A toy quadcopter holds its height by a pressure sensor on its circuit board. Rotor gusts and light through the cover disturb the reading, so the sensor needs a shield that still passes slow pressure changes.

Datum: sensor centre, on the board's top face.

- Sensor package: up to 3 × 3 mm and 1 mm high, with its port on top.
- Board edge 3.1 mm to one side; connectors 5 mm away fore and aft.
- Free height: 4 mm at the shield's edges, 5 mm over the sensor.
- Must stay put through a 1.5 m drop and be placed by hand, with no glue to cure.
- Quantity: 200,000 a year.

Air has to seep through while gusts are damped, which open-cell foam does by itself; a rigid cap would need a vent and a seal. The pad is 5 × 5 mm, so it overlaps the largest sensor by 1 mm all round and stops 0.6 mm short of the board's edge. At 3 mm thick it rises to about 4 mm where it domes over the sensor, inside the 5 mm available.

It is cut from sheet on a steel-rule die, with 1 mm corner radii that suit a bent rule. Adhesive runs along two edges only, so none covers the port and air can also enter at the open sides. The pad weighs next to nothing, so those two strips hold it in a drop.

CAD program (FreeCAD, mm):

```python
"""Barometer foam."""

import FreeCAD as App
import Part
from FreeCAD import Vector

FOAM_CORNER = 1
FOAM_W = 5
FOAM_T = 3
width = FOAM_W
length = FOAM_W
thickness = FOAM_T

pad = Part.makeBox(width, length, thickness, Vector(-width / 2, -length / 2, 0))
corners = [e for e in pad.Edges if abs(e.CenterOfMass.z - thickness / 2) < 1e-6
           and e.BoundBox.ZLength > thickness / 2]
pad = pad.makeFillet(FOAM_CORNER, corners)

result = pad
Part.show(result)
```
